Fitted to the shaft of a coreless motor in a micro servo, this pinion turns at up to 32,000 rpm and passes on 0.42 mN m at stall. Measured from the motor's front face, the 0.8 mm shaft reaches 4 mm and has a straight knurl, 0.88 across, from 0.9 to 1.7; the motor's nose ends at 0.5, and the case deck above it, at 0.8, has a hole 2.17 across, through which the pinion must pass, already on its shaft, when the motor is fitted. The pinion drives a 33-tooth wheel at 3.3:1 (module 0.15, 25° pressure angle, shift −0.4) on a centre distance of 3.225 mm, which lies from 2.15 to 2.95 and floats up by 0.1; it runs dry of water with a trace of grease, and 200,000 are needed a year.

The tooth force is small, 0.42 / 0.75 = 0.56 N, so the grip on the shaft matters more than the teeth. PA6 is strong enough and lets the knurl bite. At this volume it is injection moulded.

The ratio gives ten teeth. A shift of +0.4 thickens their roots, yet only 0.2 mm of wall is left between root and bore. The knurl could burst that. It therefore sits inside a plain hub, 2 mm across and 1.05 long, where the wall is 0.6. Under the teeth the bore has only 0.01 of press on the smooth shaft.

The pinion starts 0.9 from the motor's face, which leaves 0.4 over the nose and 0.1 over the deck. Its teeth are 1.4 wide and overlap the wheel on both sides wherever it floats. A lead-in at the free end helps the wheel to drop into mesh.

CAD program (CadQuery, mm):

```python
"""Motor pinion. z = 0 is the hub's end, 0.9 from the motor's front face, and +Z points away from the motor."""

from math import acos, cos, pi, radians, sin, tan
import cadquery as cq

BREAK = 0.1
GAP = 0.15
MODULE, PINION, WHEEL, SHIFT = 0.15, 10, 33, 0.4  # the wheel's shift is the pinion's negative
PINION_ADDENDUM, WHEEL_ADDENDUM = 0.9, 1.15
PRESSURE_ANGLE, BACKLASH = 25, 0.02  # the two gears share the backlash
TIP_CLEARANCE, ROOT_ROUND, TOOTH_LEAD_IN = 0.25, 0.3, 0.7  # in modules
PINION_HUB_D = 2
PINION_HUB = 1.05
PINION_WIDE = 1.4
PINION_PRESS = 0.01
MOTOR_SHAFT = 0.8


def polar(r, angle):
    return r * cos(angle), r * sin(angle)


tip = MODULE * (PINION / 2 + PINION_ADDENDUM + SHIFT)
wheel_tip = MODULE * (WHEEL / 2 + WHEEL_ADDENDUM - SHIFT)


def gear_outline(z):
    """Involute teeth with round roots, the first tooth on +X. Inside the base circle the flanks are radial."""
    alpha = radians(PRESSURE_ANGLE)
    base = MODULE * PINION / 2 * cos(alpha)
    root = MODULE * (PINION + WHEEL) / 2 - wheel_tip - TIP_CLEARANCE * MODULE
    foot = root + ROOT_ROUND * MODULE

    def half_tooth(r):
        roll = acos(min(base / r, 1))
        return (pi / 2 + 2 * SHIFT * tan(alpha) - BACKLASH / MODULE / 2) / PINION + tan(alpha) - alpha - tan(roll) + roll

    radii = [foot + (tip - foot) * k / 9 for k in range(10)]
    pitch = 2 * pi / PINION
    outline = cq.Workplane("XY", origin=(0, 0, z)).moveTo(*polar(foot, -half_tooth(foot)))
    for k in range(PINION):
        middle = pitch * k
        rising = [polar(r, middle - half_tooth(r)) for r in radii]
        falling = [polar(r, middle + half_tooth(r)) for r in reversed(radii)]
        outline = (
            outline.spline(rising[1:], includeCurrent=True)
            .threePointArc(polar(tip, middle), falling[0])
            .spline(falling[1:], includeCurrent=True)
            .threePointArc(polar(root, middle + pitch / 2), polar(foot, middle + pitch - half_tooth(foot)))
        )
    return outline.close()


def end_chamfer(z, r, size):
    """The ring that a chamfer takes off an upper end of radius r at height z."""
    return (
        cq.Workplane("XZ")
        .polyline([(r - size, z), (r + BREAK, z), (r + BREAK, z - (size + BREAK))])
        .close()
        .revolve(360, (0, 0), (0, 1))
    )


high, bore = PINION_HUB + PINION_WIDE, MOTOR_SHAFT - PINION_PRESS
teeth = gear_outline(PINION_HUB).extrude(PINION_WIDE).cut(end_chamfer(high, tip, TOOTH_LEAD_IN * MODULE))

result = (
    cq.Workplane("XY")
    .circle(PINION_HUB_D / 2)
    .extrude(PINION_HUB)
    .union(teeth)
    .faces("<Z")
    .workplane()
    .hole(bore)
    .faces("<Z")
    .edges(cq.selectors.RadiusNthSelector(0))
    .chamfer(GAP)
)
```
